A toothed-belt drive on the side of a robot's forearm needs a removable cover that keeps out dust and splashes (IP54) and withstands knocks; 800 are needed a year. Taking the large pulley's axis as datum, with x toward the small pulley, the pulleys' rims are 82 mm across at x = 0 and 67 mm at x = 252, where the small one shifts ±3 mm for tensioning, and their end screws stand 43.5 mm above the machined case face. That face has M5 threads at (-72, 0), (320, 0), (-25, ±68), (100, ±68) and (252, ±63), carries a flat gasket 1.7 mm thick when squeezed, and offers a seat 95 mm in radius round the datum, narrowing to 75 mm each side at x = 300. Open recesses for screw heads break this seat, and the gasket must close them off from outside: twelve round the datum, reaching 61 mm from it, and four at (201, ±51) and (303, ±51), each 28 mm long in x and 22 mm wide.

The cover must clear moving pulleys and press evenly on a gasket. A deep pressed shell would need a press tool, which 800 a year hardly repays, so it is sand cast in A356 and only the joint face and holes are machined.

The dome follows the belt: 58 mm in radius at the large pulley and 52 at the small one, with 6 mm walls and 4° of draft. That leaves at least 7 mm beside the rims, even with the small pulley at the end of its travel. It is 50 mm high, and its roof passes 2 mm over the end screws.

An 8 mm brim spreads the eight screws' force over the gasket. Counterbores 2 mm deep give the heads a flat seat on the cast surface and leave 6 mm under them. A 3 mm fillet joins dome and brim.

The part in FreeCAD (millimetres):

```python
"""Belt cover. Its joint face is z = 0 and the dome rises along +z; the large pulley's axis, the datum, stands at x = -1210."""

import math

import FreeCAD as App
import Part
from FreeCAD import Vector

FOREARM_LONG = 1210  # from the large pulley's axis to the program's origin
STOCK = 3  # on cast faces that are machined
CLEAR = {5: 5.5}
SINK = {5: 10}  # DIN 974 counterbores
CASE_END = -868
BELT_CENTRES = 251.88
COVER_BRIM, COVER_HIGH, COVER_WALL = 8, 50, 6


def hull(z, circles):
    """The wire of a cord laid anticlockwise round circles (x, y, radius), at height z."""
    ways = []
    for a, b in zip(circles, circles[1:] + circles[:1]):
        ways.append(math.atan2(b[1] - a[1], b[0] - a[0]) - math.acos((a[2] - b[2]) / math.dist(a[:2], b[:2])))
    runs = []
    for k, (x, y, r) in enumerate(circles):
        sweep = (ways[k] - ways[k - 1]) % math.tau
        runs.append([Vector(x + r * math.cos(ways[k - 1] + sweep * f), y + r * math.sin(ways[k - 1] + sweep * f), z) for f in (0, 0.5, 1)])
    edges = []
    for run, after in zip(runs, runs[1:] + runs[:1]):
        edges.append(Part.Arc(*run).toShape())
        edges.append(Part.LineSegment(run[-1], after[0]).toShape())
    return Part.Wire(edges)


def slab(circles, z0, z1, draft, edge):
    """The hull of the circles drawn out from z0 to z1, narrowing by the draft, with its far edge rounded."""
    inset = (z1 - z0) * math.tan(math.radians(draft))
    far = [(x, y, r - inset) for x, y, r in circles]
    solid = Part.makeLoft([hull(z0, circles), hull(z1, far)], True, True)
    return solid.makeFillet(edge, [e for e in solid.Edges if abs(e.CenterOfMass.z - z1) < 1e-3])


J5_X, MOTOR_X = -FOREARM_LONG, BELT_CENTRES - FOREARM_LONG
BELT_COVER_SPOTS = [(J5_X - 72, 0), (CASE_END - 22, 0), *[(x, s * y) for x, y in ((J5_X - 25, 68), (-1110, 68), (MOTOR_X, 63)) for s in (1, -1)]]


def cover_brim():
    return [(J5_X, 0, 84), (CASE_END - 40, -40, 30), (CASE_END - 40, 40, 30)]


def cover_dome(inset):
    return [(J5_X, 0, 58 - inset), (MOTOR_X, 0, 52 - inset)]


def belt_cover_body():
    brim = slab(cover_brim(), -STOCK, COVER_BRIM, 3, 2)
    dome = slab(cover_dome(0), 0, COVER_HIGH, 4, 12)
    body = brim.fuse(dome).removeSplitter()
    # the dome's foot is the inner wire of the brim's top face
    top = [f for f in body.Faces if abs(f.CenterOfMass.z - COVER_BRIM) < 1e-3][0]
    foot = min(top.Wires, key=lambda w: w.BoundBox.XLength)
    return body.makeFillet(3, foot.Edges)


def belt_cover_room():
    return slab(cover_dome(COVER_WALL), -STOCK, COVER_HIGH - COVER_WALL, 4, 6)


def belt_cover_casting():
    return belt_cover_body().cut(belt_cover_room())


def screw_hole(x, y):
    """A counterbored hole for an M5 cap screw."""
    hole = Part.makeCylinder(CLEAR[5] / 2, COVER_BRIM + 1, Vector(x, y, -1))
    sink = Part.makeCylinder(SINK[5] / 2, 4, Vector(x, y, COVER_BRIM - 2))
    return hole.fuse(sink)


# joint face
joint = Part.makeBox(CASE_END + 6 - (J5_X - 96), 2 * 96, STOCK + 1, Vector(J5_X - 96, -96, -STOCK - 1))
cover = belt_cover_casting().cut(joint)

# screws
cover = cover.cut([screw_hole(x, y) for x, y in BELT_COVER_SPOTS])

result = cover.removeSplitter()
Part.show(result)
```
